The board is the stiff base of a round upholstered stool seat. Measure from its centre and its underside.

Below, an 80 mm square steel plate bears on it, held by four M6 screws on a 56 mm square. Their tee nuts go in from above: barrels 7.7 mm across and 7.7 mm deep, flanges 19 mm, prongs 6 mm long. Above, a foam cushion is glued on and needs to breathe when someone sits down.

A 1 mm vinyl cover comes down the side, turns under and ends 111 mm from the centre. A 0.5 mm cloth that lets air through covers its cut edge and the rest of the underside, except where the plate bears. The finished seat is 270 mm across. Staples driven from below, 48 and 124 mm from the centre, go 6 mm into the board.

The sitter may put 600 N at 75 mm off centre. Dry indoor use, some sweat and damp. 20,000 a year; price matters.

With 1 mm of vinyl on each side, the board is 268 mm across. Plywood takes staples and prongs, stays stiff and costs little.

A stock 9 mm sheet holds the 7.7 mm tee-nut barrels and stops the staples 3 mm short of the foam. Under the lean, 600 N acts 35 mm outside the plate's edge. That is 21 N m, or 6 MPa if the whole width of the board shares it and 19 MPa if only the plate's 80 mm does.

Eight 20 mm air holes lie on an 85 mm radius. They clear the plate, both rows of staples and the cover's edge. Four 8 mm holes take the tee nuts.

The lower rim is rounded 3 mm, since the vinyl is pulled tight round it. A router cuts the whole piece from sheet with the underside up, so it needs no turning over.

The part in FreeCAD (millimetres):

```python
"""Board."""

import math

import FreeCAD as App
import Part
from FreeCAD import Vector

SEAT_D = 270
VINYL_T = 1
BOARD_D, BOARD_T, BOARD_EDGE = SEAT_D - 2 * VINYL_T, 9, 3
VENTS, VENT_D, VENT_R = 8, 20, 85  # the foam breathes through the board and the cloth
SCREW_GRID = 56
TEE_HOLE = 8

board = Part.makeCylinder(BOARD_D / 2, BOARD_T)
bottom_edges = [e for e in board.Edges if e.BoundBox.ZMax < BOARD_T / 2]
board = board.makeFillet(BOARD_EDGE, bottom_edges)

holes = [
    Part.makeCylinder(TEE_HOLE / 2, BOARD_T, Vector(x, y, 0))
    for x in (-SCREW_GRID / 2, SCREW_GRID / 2)
    for y in (-SCREW_GRID / 2, SCREW_GRID / 2)
]
for i in range(VENTS):
    angle = 2 * math.pi * i / VENTS
    center = Vector(VENT_R * math.cos(angle), VENT_R * math.sin(angle), 0)
    holes.append(Part.makeCylinder(VENT_D / 2, BOARD_T, center))

result = board.cut(holes)
Part.show(result)
```
